Needed: the fixed outer gear of a one-stage planetary reducer, 350 a year.

It bolts against a flange, whose front face is the datum. Three planets mesh with it: module 0.5, 20 degrees, 27 teeth, their centres on a 22.5 mm circle, their teeth from 0.55 to 7.45 mm ahead of the datum. It all sits in a 45 mm bore, into which the gear is pushed together with the flange. Behind the flange, on a 41 mm circle, are three holes for 2 mm dowels at 0, 120 and 240 degrees, and three M2 threads halfway between. The nearest part ahead is at 11.5 mm; screw heads must stay behind it.

The gear holds 3 N m in normal running and 5.8 N m when the output jams, in both directions. It runs in grease, in dry air.

The planets' pitch circles reach out to 18 mm radius, which makes 72 internal teeth of module 0.5. A width of 8 mm covers the planets with room at both ends.

There is little metal to spare. The tooth roots lie at 37.25 mm diameter and the outside is 44.85 mm, which leaves the bore some play. The 2.2 mm screw holes between them keep about 0.8 mm of wall on either side. A gear hardened after cutting could warp with walls like these, so I take 42CrMo4 tube that is already quenched and tempered, turn it and broach the teeth.

Torque goes through the dowels, which are pressed into the gear. At 5.8 N m each carries 5.8 / 0.0205 / 3 = 94 N, or 30 MPa in shear. The screws only clamp. With 8 mm of gear under them, their 2 mm heads end at 10 mm, clear of the next part.

The model, in CadQuery:

```python
"""Ring gear."""

import math
import cadquery as cq

SLIP = 0.05
COATED = 0.15
SEAL_BORE = 45
MODULE = 0.5
SUN_TEETH = 18
PLANET_TEETH = 27
BACKLASH = 0.04
RING_W = 8
RING_PCD = 41
DOWEL = (2, 12)
DOWEL_ANGLES = range(0, 360, 120)
RING_SCREW = (2, 12)
RING_SCREW_ANGLES = range(60, 360, 120)
RING_TEETH = SUN_TEETH + 2 * PLANET_TEETH
RING_D = SEAL_BORE - COATED
CLEARANCE = {2: 2.2, 2.5: 2.7, 3: 3.4, 4: 4.5}


def polar(r, angle):
    return r * math.cos(math.radians(angle)), r * math.sin(math.radians(angle))


def on_circle(d, angles):
    return [polar(d / 2, a) for a in angles]


def tooth_flank(teeth, radii, thinning):
    """Radius and half angle of a 20 degree involute tooth at each radius."""
    base = MODULE * teeth / 2 * math.cos(math.radians(20))
    involute = lambda r: math.tan(a := math.acos(min(base / r, 1))) - a
    half = (math.pi * MODULE / 2 - thinning) / (MODULE * teeth) + involute(MODULE * teeth / 2)
    return [(r, math.degrees(half - involute(r))) for r in radii]


def gear_outline(teeth, inside=False):
    """A spur gear with a tooth on +X; inside: the room within a ring gear, with a gap on +X."""
    pitch_r, step = MODULE * teeth / 2, 360 / teeth
    root, tip = (pitch_r - MODULE, pitch_r + 1.25 * MODULE) if inside else (pitch_r - 1.25 * MODULE, pitch_r + MODULE - SLIP / 2)
    foot, mid, top = tooth_flank(teeth, (pitch_r - MODULE, pitch_r, tip), -BACKLASH if inside else BACKLASH)
    outline = cq.Workplane("XY").moveTo(*polar(foot[0], -foot[1]))
    for a in (k * step for k in range(teeth)):
        outline = (
            outline
            .threePointArc(polar(mid[0], a - mid[1]), polar(tip, a - top[1]))
            .threePointArc(polar(tip, a), polar(tip, a + top[1]))
            .threePointArc(polar(mid[0], a + mid[1]), polar(foot[0], a + foot[1]))
            .threePointArc(polar(root, a + step / 2), polar(foot[0], a + step - foot[1]))
        )
    return outline.close()


gear = (
    cq.Workplane("XY")
    .circle(RING_D / 2)
    .extrude(RING_W)
    .edges("%CIRCLE")
    .chamfer(0.2)
    .cut(gear_outline(RING_TEETH, inside=True).extrude(RING_W))
)
gear = (
    gear.faces(">Z")
    .workplane(origin=(0, 0, RING_W))
    .pushPoints(on_circle(RING_PCD, DOWEL_ANGLES))
    .hole(DOWEL[0])
)
gear = (
    gear.faces(">Z")
    .workplane(origin=(0, 0, RING_W))
    .pushPoints(on_circle(RING_PCD, RING_SCREW_ANGLES))
    .hole(CLEARANCE[RING_SCREW[0]])
)

result = gear
```
